Needed: the left side wall of a servo turntable's box, 150 a year. It stands between a base and a lid 42 mm apart, and lets the servo's lead out. Datum: middle of the lower edge, seen from outside.
- Front and back walls, up to 3.3 mm thick, meet it at its ends. The base holds their outer faces at ±43 mm; their inner faces are nominally at ±40, and at ±39.7 in the thickest sheet. Each ends in a tenon 34 mm high, centred 21 mm up, which this wall must hold from above and below.
- The base is 2.7 to 3.3 mm thick. It has a toothed middle slot 20.2 mm long, its teeth at ±7 mm, and slots 6.15 mm long at ±33.
- The lid, in the same sheet, has a middle slot 14.4 mm long.
- The lead lies on the base, 16 mm left of the middle. Its plug is 8 x 2.7 mm in section and is already fitted.

The plug has to pass through, so the lead's opening is 10 x 6 mm. It is open at the lower edge, 16 mm left of the middle, with 2 mm corner radii.

The rest is a flat laser-cut outline in 3 mm acrylic, 86 x 42 mm. Each end is notched 3.5 mm deep and 34.4 mm high, which clears the tenon by 0.2 mm above and below. The ears that remain are 3.8 mm high and close over and under the neighbour. The notch is deeper than the thickest neighbour, 3.3 mm.

Three feet enter the base. The middle one slants from 20 to 9 mm, so that it slips between the teeth before it rides up them. A 14 mm tab enters the lid. All are 2.7 mm long, and end inside the thinnest sheet.

CAD program (CadQuery, mm):

```python
"""Cable wall. The crown is the box's lid, and the platter is the disc that turns above it."""

import cadquery as cq

T, SPREAD = 3, 0.3  # cast acrylic, all pieces, bought to this spread; every slot, clip, jaw and hook takes sheet from 2.7 to 3.3
PLAY = 0.2  # along a tab that no spring grips, and across a tab of the thickest sheet
SLOT = T + SPREAD + PLAY
TAB_H = T - SPREAD  # tabs and hooks end inside the thinnest sheet
TAPER_W, TAPER_L = 0.4, 1.2  # lead-in on both edges of a tab
HEIGHT = 53
GAP = 2  # between crown and platter
PLATTER_Z = HEIGHT - T
CROWN_Z = PLATTER_Z - GAP - T
WALL_H = CROWN_Z - T
BOX = 86
EAR, SEAM = 4, 0.2  # the tenons stand clear of the ears by a seam, so that the walls seat on base and crown
WALL_TAB = 14  # into the crown
CABLE_Y, CABLE_W, CABLE_H, CABLE_R = 16, 10, 6, 2  # the opening passes the plug
MID_FOOT, MID_FOOT_TIP = 20, 9  # its slot is the open seam at the foot of each wall; its slanted ends ride up the teeth
END_FOOT, END_FOOT_PITCH = 6, 66


def tab(length, height=TAB_H):
    """A tab standing on y = 0, tapered at its end."""
    half = length / 2
    return (
        cq.Workplane("XY")
        .polyline([(-half, 0), (half, 0), (half, height - TAPER_L), (half - TAPER_W, height),
                   (TAPER_W - half, height), (-half, height - TAPER_L)])
        .close()
        .extrude(T)
    )


def notch(width, height, radius):
    """An opening in an edge at y = 0, with round far corners."""
    return (
        cq.Workplane("XY")
        .box(width, height, T, centered=(True, False, False))
        .edges("|Z and >Y")
        .fillet(radius)
    )


def plain_wall():
    """What all walls share: three feet for the base and a tab for the crown."""
    mid_foot = (
        cq.Workplane("XY")
        .polyline([(-MID_FOOT / 2, 0), (-MID_FOOT_TIP / 2, -TAB_H), (MID_FOOT_TIP / 2, -TAB_H), (MID_FOOT / 2, 0)])
        .close()
        .extrude(T)
    )
    end_foot = tab(END_FOOT).rotate((0, 0, 0), (0, 0, 1), 180)
    return (
        cq.Workplane("XY")
        .box(BOX, WALL_H, T, centered=(True, False, False))
        .union(mid_foot)
        .union(end_foot.translate((-END_FOOT_PITCH / 2, 0, 0)))
        .union(end_foot.translate((END_FOOT_PITCH / 2, 0, 0)))
        .union(tab(WALL_TAB).translate((0, WALL_H, 0)))
    )


def ear_wall():
    """A wall whose ends are notched for the tenons, leaving an ear above and below."""
    ends = (
        cq.Workplane("XY")
        .pushPoints([(-BOX / 2, WALL_H / 2), (BOX / 2, WALL_H / 2)])
        .rect(2 * SLOT, WALL_H - 2 * EAR + 2 * SEAM)
        .extrude(T)
    )
    return plain_wall().cut(ends)


result = ear_wall().cut(notch(CABLE_W, CABLE_H, CABLE_R).translate((-CABLE_Y, 0, 0)))
```
